This purple hood gives a toy spider its three large eyes, one in the middle and one at each side, and sits for good on a green head through falls from 850 mm. The head is a ball of 9.15 mm radius; from its centre (y rearward, z up) it ends flat at z −1 and y 4.1, has 1.6 mm holes through its wall at x ±6.3, z 2.7 that run along y, and a shallow round seat, about 6 mm across and tilted up 10°, under the middle eye at y −7.4, z 7.7; the seat's flat floor lies 1.2 mm behind that point, along the tilt. The face between and below the eyes has to stay in view, the body begins at y 4.2, and the maker's moulds may have two side slides; we need 300,000 a year in colour that cannot wear off.

Colour that cannot wear off means a separate piece in purple ABS, glued to the head. It is an injection moulding drawn from front to rear.

In front of the ball's centre the hood follows the ball at 9.23 mm inside and 10.3 mm outside, which leaves 0.08 mm for the glue and a wall of about 1.1 mm. Behind the centre the ball curves away while the hood runs nearly straight on, so that it can leave its core and be pushed onto the head. There the gap opens to 1.1 mm at the rear edge and the wall thins to 0.9 mm, so the glue goes in front of the centre and behind the eyes. Its front edge is cut back so that the face shows.

The eyes sit in tubes, 5.5 mm across in the middle and 6.9 mm at the sides. The side tubes splay outward by 11°, and their eyes look out by 23°. Splayed tubes do not release straight forward, so the two permitted slides free their flanks. Each eye is a dome moulded inside its tube, with no loose part to come off. A side tube that is solid behind its eye has up to 4.3 mm of ABS on a 1.1 mm wall, which sinks at the eye and cools slowly. So each side tube is cored from the rear beside its peg, from x 7.3 out almost to the hood's inner face, from z 1.2 to 4.2 and forward to y −6.3, with 1° of draft. The glue goes round these pockets. Just under 3 mm is left in each tube's outer flank, which a core from the rear cannot reach past the hood's wall, and the middle tube stays solid, about 3 mm at its thickest. These places can still sink a little, and they set the cooling time.

Two 1.5 mm pegs point rearward into the head's holes. They are parallel to the push of assembly and keep the hood from turning while the glue sets.

The part in CadQuery (millimetres):

```python
"""Cowl: the purple hood. The centre of the head's ball lies at HEAD_AT, (0, -22.6, 1), not at the origin; Y runs rearward and Z up."""

import math
import cadquery as cq

DRAFT = 1
PLAY = 0.05
LEAD_IN = 0.3
FAR = 60  # longer than the body in any direction
BODY_FRONT = -18.4
HEAD_AT = (0, -22.6, 1)
FACE_R = 9.15
COWL_R = 10.3
HEAD_REAR = BODY_FRONT - 0.1
COWL_EDGE = [(0, -23.2), (2.6, -24), (7.3, -26), (12, -26)]
TOP_EYE_AT, TOP_SOCKET_D, TOP_EYE_D, TOP_EYE_LIFT = (0, -30, 8.7), 5.5, 2.9, 10
SIDE_EYE_AT, SIDE_SOCKET_D, SIDE_EYE_D, SIDE_SOCKET_SPLAY, SIDE_EYE_SPLAY = (8.4, -30.3, 3.7), 6.9, 4.7, 11, 23
CHEEK_FLANK = [(-24.5, -1), (-22.4, 3.2), (-19.6, 4.6), (-18, 2.6), (-18, -1)]
COWL_PEG_X, COWL_PEG_D = 6.3, 1.5
SIDE_CORE_X, SIDE_CORE_Y, SIDE_CORE_Z = 7.3, -28.9, (2.2, 5.2)  # the side tubes are cored out behind their eyes: inner side, front end, height
SLOPE = math.tan(math.radians(DRAFT))


def both_halves(plan):
    """The whole plan from its left half."""
    return [*plan, *((-x, y) for x, y in reversed(plan) if x)]


def upright(plan):
    """A prism along Z."""
    return cq.Workplane("XY").polyline(plan).close().extrude(FAR, both=True)


def crosswise(flank):
    """A prism along X."""
    return cq.Workplane("YZ").polyline(flank).close().extrude(FAR, both=True)


def rod(start, end, d, end_d):
    """A cone between two points."""
    start = cq.Vector(start)
    way = cq.Vector(end) - start
    return cq.Workplane(obj=cq.Solid.makeCone(d / 2, end_d / 2, way.Length, start, way))


def pair(shape):
    """A feature of the left side and its twin on the right."""
    return shape.mirror("YZ", union=True)


def upper_head():
    """All above the parting and before the head's drafted rear face."""
    return crosswise([(-FAR, 0), (HEAD_REAR, 0), (HEAD_REAR - FAR * math.tan(math.radians(0.6)), FAR), (-FAR, FAR)])


def dome(place, way, d, height):
    """An eye: a ball whose cap, d across, stands so high above place."""
    radius = (d * d / 4 + height * height) / (2 * height)
    plane = cq.Plane(place, None, way)
    ball = cq.Workplane(plane).workplane(offset=height - radius).sphere(radius, direct=(-1, 0, 0))
    return ball.intersect(cq.Workplane(plane).workplane(offset=-0.5).rect(2 * d, 2 * d).extrude(d + 0.5))


def cowl_pegs():
    """Round pegs with a lead-in at their tips."""
    return pair(
        cq.Workplane("XZ", origin=(COWL_PEG_X, HEAD_AT[1] - 6.9, SIDE_EYE_AT[2]))
        .circle(COWL_PEG_D / 2)
        .extrude(-(6.9 - 3.6))
        .faces(">Y")
        .edges()
        .chamfer(LEAD_IN)
    )


def heading(splay, lift=0.0):
    """Forward, turned outward by splay and upward by lift."""
    a, b = math.radians(splay), math.radians(lift)
    return cq.Vector(math.sin(a) * math.cos(b), -math.cos(a) * math.cos(b), math.sin(b))


def socket(mouth, way, look, length, d, rear_d, eye_d):
    """An eye in its tube. The tube points along way, its mouth and the eye along look."""
    mouth = cq.Vector(mouth)
    beyond = cq.Workplane(cq.Plane(mouth, None, look)).rect(FAR, FAR).extrude(FAR)
    return (
        rod(mouth + way * 1.5, mouth - way * length, d, rear_d)
        .cut(beyond)
        .faces(cq.selectors.DirectionMinMaxSelector(look))
        .edges()
        .fillet(0.4)
        .cut(rod(mouth + look * 0.1, mouth - look * 0.5, d - 1.2, eye_d + 0.1))
        .union(dome(mouth - look * 0.45, look, eye_d - 0.2, 0.27 * eye_d))
    )


def socket_seat():
    """The spot face on the head under the middle eye's tube"""
    mouth, look = cq.Vector(TOP_EYE_AT), heading(0, TOP_EYE_LIFT)
    return rod(mouth + look, mouth - look * 1.1, TOP_SOCKET_D + 1, TOP_SOCKET_D + 0.3)


def hood(radius, flare):
    """A half ball over the face that runs on to the rear as a cone."""
    rear = HEAD_REAR + 1 - HEAD_AT[1]
    mid = radius * math.sqrt(0.5)
    return (
        cq.Workplane("YZ", origin=HEAD_AT)
        .moveTo(-radius, 0)
        .threePointArc((-mid, -mid), (0, -radius))
        .lineTo(rear, -radius - flare)
        .lineTo(rear, 0)
        .close()
        .revolve(360, (0, 0, 0), (1, 0, 0))
    )


def side_core():
    """The room behind the left eye, drafted toward the rear. It keeps inside the hood's wall, so that the core can leave."""
    y, z = HEAD_AT[1:]
    x, front, (low, high) = SIDE_CORE_X, SIDE_CORE_Y, SIDE_CORE_Z
    g = (y - front) * SLOPE
    return (
        rod((0, front, z), (0, y, z), 2 * (FACE_R - g), 2 * FACE_R)
        .intersect(upright([(x, front), (FAR, front), (FAR, y), (x - g, y)]))
        .intersect(crosswise([(front, low), (y, low - g), (y, high + g), (front, high)]))
    )


def make_cowl():
    y = HEAD_AT[1]
    return (
        hood(COWL_R, -0.2)
        .cut(upright([*both_halves(COWL_EDGE[::-1]), (-12, -FAR), (12, -FAR)]))
        .union(socket(TOP_EYE_AT, heading(0), heading(0, TOP_EYE_LIFT), y - TOP_EYE_AT[1], TOP_SOCKET_D, TOP_SOCKET_D + 0.5, TOP_EYE_D))
        .union(rod((0, y, TOP_EYE_AT[2]), (0, HEAD_REAR + 0.5, TOP_EYE_AT[2]), TOP_SOCKET_D + 0.5, TOP_SOCKET_D - 1))
        .union(pair(socket(SIDE_EYE_AT, heading(SIDE_SOCKET_SPLAY), heading(SIDE_EYE_SPLAY), 10.5, SIDE_SOCKET_D, SIDE_SOCKET_D - 0.4, SIDE_EYE_D)))
        .union(crosswise(CHEEK_FLANK).intersect(hood(COWL_R + 0.6, -0.2)))
        .intersect(upper_head().intersect(crosswise([(y, 0), (y + FAR, FAR * SLOPE), (y, FAR), (y - FAR, FAR * SLOPE)])))
        .cut(hood(FACE_R + 1.5 * PLAY, 0.05).cut(socket_seat()))
        .cut(pair(side_core()))
        .union(cowl_pegs())
    )


result = make_cowl()
```
